Large 2 mm steel wall panels on a machine housing drum and give when someone leans on them. Design a stiffener to go across their inner face. One pattern must serve three wall panels, 896 mm wide inside and 615 mm high, and a door that is 880 mm wide inside and takes two. The door's edge flanges are 30 mm deep, measured from its outer face, and nothing may stand out past them. Assume a push of 200 N by hand at mid-width. The outer face is painted and on show, so no screw heads there. 150 a year.

A channel makes a thin strip stiff with only two bends, and it bends straight under a push at its middle. A Z of the same strip and depth would be stiffer once welded on, at about 14,000 mm⁴, but its free flange pulls sideways under load, and the channel is stiff enough. This one is 1.5 mm DC01, laser cut and bent to 40 mm wide and 25 mm deep, with its web flat on the panel for spot welds that leave the outside clean. The flanges point inward and stay 37 mm apart, so the electrode reaches the web.

The door sets both limits. On its 2 mm skin the channel ends 27 mm from the outer face, 3 mm inside the flanges. A length of 860 mm leaves 10 mm at each end in the door and 18 mm in the wall panels.

Alone, the channel has about 8,300 mm⁴ against 410 for the whole 615 mm of bare sheet. Under 200 N at mid-span it bends 1.5 mm at about 90 MPa, before the panel helps.

CAD program (CadQuery, mm):

```python
"""Stiffener 900. For a bay of that width; it lies along x with its web on y = 0."""

import cadquery as cq

RIB = (40, 25)
RIB_T = 1.5
RIB_END = 20

width = 900
length = width - 2 * RIB_END

# bends have an inner radius of RIB_T
inside = (
    cq.Workplane("XY", origin=(0, RIB_T, 0))
    .box(length, RIB[1], RIB[0] - 2 * RIB_T, centered=(True, False, True))
    .edges("|X and <Y")
    .fillet(RIB_T)
)

rib = (
    cq.Workplane("XY")
    .box(length, RIB[1], RIB[0], centered=(True, False, True))
    .edges("|X and <Y")
    .fillet(2 * RIB_T)
    .cut(inside)
)

result = rib
```
